The metal foot plate of a leg prosthesis is thinned at the toes. A cap fills the step and gives the foot a rounded front. Positions are x across the foot (negative outward) and y forward of the ankle axis. Heights are from the plate's top.
- Toe shelf: at −5 mm, ahead of a step through x −50, y 119. The step is turned 11°, with its inner end further forward. Behind it the plate's top edge is rounded to a 4 mm radius.
- Toe outline, in arcs: radius 55 about (−40, 136), 32 about (−62, 147) and 60 about (−80, 122).
- A raised land stands on the shelf up to −1.5 mm, from x −62 to −30 and from the step forward to y 138, with 6 mm corners at its front.
- The cap takes scuffs and knocks. The plate carries the walking load.
- It may rise to 4 mm above the plate.
- Ten a year, no mould.

The plate carries the wearer, so the cap only has to fill, round off and survive knocks. Sintered PA12 is tough and light, and makes the rounded shape without a mould.

The cap carries on the plate's own shape. Its sides are flush with the plate's outline, so there is no lip at the front to catch on a stair. It is 5 mm high, which brings its flat top level with the plate's, and its top edge has the same 4 mm radius. The two therefore meet at one height all along the seam. A dome 6.5 mm high would leave lips there: in the middle it would stand 1.5 mm proud of the plate, and 1 mm in from either side the plate's rounded edge could stand 1.4 mm proud of it. The few tenths that sintering and the glue line may add are sanded off the cap.

It is bonded to the shelf. The back edge stays 0.3 mm clear of the step, so the cap beds on the shelf and not against the step. A recess in the underside fits over the raised land with 0.8 mm all round and 0.2 mm above, and leaves 1.3 mm of nylon over it, which the land backs against knocks.

CAD program (build123d, mm):

```python
"""Toe cap. Y runs backward here, so what lies forward of the ankle axis has a negative y."""

import math
from build123d import *

FOOT_THICK = 10
TOE_THICK = 5
FOOT_OUTLINE = [(-18, 52, 30), (-218, -30, -150), (-40, -136, 55), (-62, -147, 32), (-80, -122, 60)]
TOE_SEAM, TOE_OUT = (-50, -119), 11
FOOT_EDGE = 4  # radius of the plate's top edge, which the cap carries on
LEAF_LAND, LEAF_LAND_Z = (-62, -138, -30, -100, 6), -1.5


def polar(radius, angle, centre=(0, 0)):
    return centre[0] + radius * math.cos(math.radians(angle)), centre[1] + radius * math.sin(math.radians(angle))


def ring(radius, angles, centre=(0, 0), turn=0):
    return [polar(radius, a + turn, centre) for a in angles]


def spot(point, z=0, turn=0):
    return Pos(point[0], point[1], z) * Rot(0, 0, turn)


def plan(place, points):
    """Points of a placed piece, seen along Z."""
    return [tuple((place * Pos(*p)).position)[:2] for p in points]


def bends(circles):
    """A taut band, anticlockwise round circles: for each, its centre, radius, and the arc's first angle and sweep."""
    headings = []
    for (x0, y0, r0), (x1, y1, r1) in zip(circles, circles[1:] + circles[:1]):
        headings.append(math.degrees(math.atan2(y1 - y0, x1 - x0) + math.asin((r0 - r1) / math.hypot(x1 - x0, y1 - y0))))
    arcs = []
    for k, (x, y, r) in enumerate(circles):
        side = math.copysign(1, r)
        arcs.append(((x, y), abs(r), headings[k - 1] - 90 * side, side * (side * (headings[k] - headings[k - 1]) % 360)))
    return arcs


def band(circles, grow=0):
    """The face inside such a band."""
    if len(circles) == 1:
        return disc(circles[0], 2 * (circles[0][2] + grow))
    arcs = [ring(r, (0, sweep / 2, sweep), centre, first) for centre, r, first, sweep in bends([(x, y, r + grow) for x, y, r in circles])]
    edges = []
    for arc, following in zip(arcs, arcs[1:] + arcs[:1]):
        edges += [Edge.make_three_point_arc(*arc), Edge.make_line(arc[2], following[0])]
    return Face(Wire(edges))


def polygon(points):
    face = Face(Wire.make_polygon(points))
    return face if face.normal_at().Z > 0 else Face(Wire.make_polygon(points[::-1]))


def disc(point, d):
    return Face(Wire.make_circle(d / 2)).moved(spot(point))


def oblong(x0, y0, x1, y1, r=0):
    corners = [(x0 + r, y0 + r), (x1 - r, y0 + r), (x1 - r, y1 - r), (x0 + r, y1 - r)]
    return band([(*c, r) for c in corners]) if r else polygon(corners)


def pad(sketch, z0, z1, mode=Mode.ADD, on=Plane.XY):
    """Extrudes one sketch or several between two heights."""
    faces = [f for s in (sketch if isinstance(sketch, list) else [sketch]) for f in s.faces()]
    extrude([f.moved(on.location * Pos(0, 0, min(z0, z1))) for f in faces], amount=abs(z1 - z0), dir=on.z_dir, mode=mode)


def pocket(sketch, z0, z1, on=Plane.XY):
    pad(sketch, z0, z1, Mode.SUBTRACT, on)


def toe_half():
    return polygon(plan(spot(TOE_SEAM, 0, -TOE_OUT), [(-60, 0), (-60, -90), (60, -90), (60, 0)]))


with BuildPart() as part:
    pad(band(FOOT_OUTLINE), TOE_THICK - FOOT_THICK, 0)  # level with the plate's top, so that the seam has no lip
    fillet(part.edges().group_by(Axis.Z)[-1], FOOT_EDGE)
    pad(toe_half().moved(Pos(0, -0.3)), -FOOT_THICK, FOOT_THICK, Mode.INTERSECT)
    pocket(Face(oblong(*LEAF_LAND).outer_wire().offset_2d(0.8)), -FOOT_THICK, LEAF_LAND_Z + 0.2)

result = part.part
```
